The plastic cover over a water purifier's mains space is screwed on at the right. Its left edge also has to be held, so that no hand can lift it, and no screw may show on that side. Datum: x from the cabinet's centre, y back from its front, z from the bench.

- Cover's left inner face: leans 7 degrees inward, at x -144.7 where z is 468.6; it runs from y 131 to 490.
- Steel shelf with its top at z 469.5. M4 screws come up through it at x -128, y 185 and 295, with no access from above.
- A circuit board begins at x -95.
- A hand may lift the edge with 100 N.
- The part stays on the cover when that comes off; 500 a year.

With no screw allowed through the cover, the part is glued to it, and the screws from below pull it down on the shelf. It is an angle of 1.5 mm DC01 steel, laser-cut, bent once and powder-coated.

The upright flange is bent by 97 degrees, so it lies flat on the leaning cover. Its straight part is 17 mm high and 160 mm long, which gives 17 x 160 = 2,720 mm2 of glue. A lift of 100 N at its middle puts only 0.04 MPa of shear on it.

The foot reaches 22 mm inward from the bend and ends well short of the circuit board. Its two holes, 110 mm apart, are 5.4 mm for pressed-in M4 nuts, as nobody can hold a loose nut under a closed cover. The same lift bends the foot over about 16 mm: 100 x 16 / (160 x 1.5² / 6) = 27 MPa. A lift at the cover's rear corner loads it harder and is to be tested.

CAD program (CadQuery, mm):

```python
"""Cover bracket."""

import math
import cadquery as cq

LEAN = 7
CLINCH_4 = (4, 5.4, 7.9, 2)
SHEET = 1.5
BEND = 3
LIP = 17
SKIRT_BRACKET = (22, 160)
SKIRT_FIX = [(-13, y) for y in (-55, 55)]


def on_bend(radius, angle):
    """The point of a bend, in the XZ plane, that lies at an angle from the bend's start."""
    a = math.radians(angle)
    return radius * math.sin(a), BEND - radius * math.cos(a)


def make_cover_bracket():
    """Glued inside the body cover's left edge and screwed from under the shelf, so that no hand lifts the cover off the mains.

    The origin lies under the foot where the bend begins, halfway along: x -141.2, y 240, z 469.5 in the cabinet.
    The part is drawn half a turn about z from how it sits there, so its +x points to the cabinet's left.
    """
    width, length = SKIRT_BRACKET
    angle = 90 + LEAN
    inner = BEND - SHEET
    bracket = (
        cq.Workplane("XZ")
        .moveTo(-width, 0)
        .lineTo(0, 0)
        .threePointArc(on_bend(BEND, angle / 2), on_bend(BEND, angle))
        .polarLine(LIP, angle)
        .polarLine(SHEET, angle + 90)
        .lineTo(*on_bend(inner, angle))
        .threePointArc(on_bend(inner, angle / 2), (0, SHEET))
        .lineTo(-width, SHEET)
        .close()
        .extrude(length / 2, both=True)
    )
    holes = cq.Workplane("XY").pushPoints(SKIRT_FIX).circle(CLINCH_4[1] / 2).extrude(SHEET)
    return bracket.cut(holes)


result = make_cover_bracket()
```
